A wheeled water heater rests on a frame of 25.4 mm square tube. This is its right side member, which also serves as the right handle. Distances run back from the frame's front face and up from the tubes' centreline, which is 153 mm above the floor.

- Front: meets a cross tube of the same section at a square corner, flush outside.
- Rear cross tube butts on its inner side at 660 back; a 15.9 mm axle is welded underneath at 648.
- A flat plate lies on top, held by M8 bolts at 300 and 585 back.
- A tank bracket on the inner side takes an M6 bolt from outside, 783 back and 422.7 up.
- A push-on grip for 1 inch square tube, 124 long, at 900 to 1,000 mm above the floor and within 1,150 of the front.
- Lifting load: 350 N down on the grip.
- Outdoor use; 1,500 a year.

Running frame and handle as one bent tube leaves no joint between the hand and the axle. The grip's middle is 342 mm behind the axle, so 350 N gives 120 N·m; in 25.4 × 2 mm S355 tube that is about 95 MPa, and at most 135 at the nearest bolt hole.

The tube goes back to 783, turns up on a 76 mm centreline radius, and at 735 turns back again, rising 15° for the hand. Both bends share that radius, so one set of tools does. The front is mitred at 45° to close the corner.

The M8 bolts get rivet nuts in the top wall. Their holes are countersunk from 11 to 12 mm so that the heads lie flush under the plate. At the bracket, the outer wall is opened to 10.2 mm for a sleeve that bears on the inner wall; without it the M6 bolt would crush the tube. A 6.6 mm vent crosses the rail at 618. It is powder coated after welding.

CAD program (CadQuery, mm):

```python
"""Right rail."""

import math
import cadquery as cq

TUBE, TUBE_WALL, TUBE_CORNER = 25.4, 2, 3
AXLE_Y = 648
HANDLE_Y, HANDLE_RISE, HANDLE_REACH, HANDLE_SLANT, HANDLE_R = 783, 735, 271, 15, 76
SLEEVE_D = 10
PLATE_BOLT_Y = (300, 585)
RIVET_HOLE = 11
RIVET_HEAD = 12
M6_CLEAR = 6.6
HANDLE_BOLT_Z = 410


def sin(angle):
    return math.sin(math.radians(angle))


def cos(angle):
    return math.cos(math.radians(angle))


HANDLE_CUT = HANDLE_R * math.tan(math.radians(90 - HANDLE_SLANT) / 2)
RAIL_WAY = (
    cq.Workplane("YZ")
    .lineTo(HANDLE_Y - HANDLE_R, 0)
    .tangentArcPoint((HANDLE_Y, HANDLE_R), relative=False)
    .lineTo(HANDLE_Y, HANDLE_RISE - HANDLE_CUT)
    .tangentArcPoint((HANDLE_Y + HANDLE_CUT * cos(HANDLE_SLANT), HANDLE_RISE + HANDLE_CUT * sin(HANDLE_SLANT)), relative=False)
    .lineTo(HANDLE_Y + HANDLE_REACH * cos(HANDLE_SLANT), HANDLE_RISE + HANDLE_REACH * sin(HANDLE_SLANT))
    .wire()
)
RAIL_HOLES = [(HANDLE_Y, HANDLE_BOLT_Z + TUBE / 2), (AXLE_Y - 30, 0)]


def square_bar(size, corner):
    """A solid bar with rounded corners, bent along the rail's centre line."""
    profile = cq.Sketch().rect(size, size).vertices().fillet(corner)
    return cq.Workplane("XZ").placeSketch(profile).sweep(RAIL_WAY)


hand = 1

rail = square_bar(TUBE, TUBE_CORNER).cut(square_bar(TUBE - 2 * TUBE_WALL, TUBE_CORNER - TUBE_WALL))

# mitre
rail = rail.cut(
    cq.Workplane("XY")
    .polyline([(hand * TUBE, -TUBE / 2), (-hand * TUBE, 1.5 * TUBE), (-hand * TUBE, -TUBE / 2)])
    .close()
    .extrude(TUBE, both=True)
)

# M8 rivet nuts: their heads lie flush in the tube's top wall
rail = (
    rail.copyWorkplane(cq.Workplane("XY", origin=(0, 0, TUBE / 2)))
    .pushPoints([(0, y) for y in PLATE_BOLT_Y])
    .cskHole(RIVET_HOLE, RIVET_HEAD, 90, depth=2 * TUBE_WALL)
)

rail = rail.cut(cq.Workplane("YZ").pushPoints(RAIL_HOLES).circle(M6_CLEAR / 2).extrude(TUBE, both=True))

rail = rail.cut(
    cq.Workplane("YZ", origin=(hand * TUBE / 2, 0, 0))
    .pushPoints(RAIL_HOLES[:1])
    .circle((SLEEVE_D + 0.2) / 2)
    .extrude(TUBE / 2, both=True)
)

result = rail
```
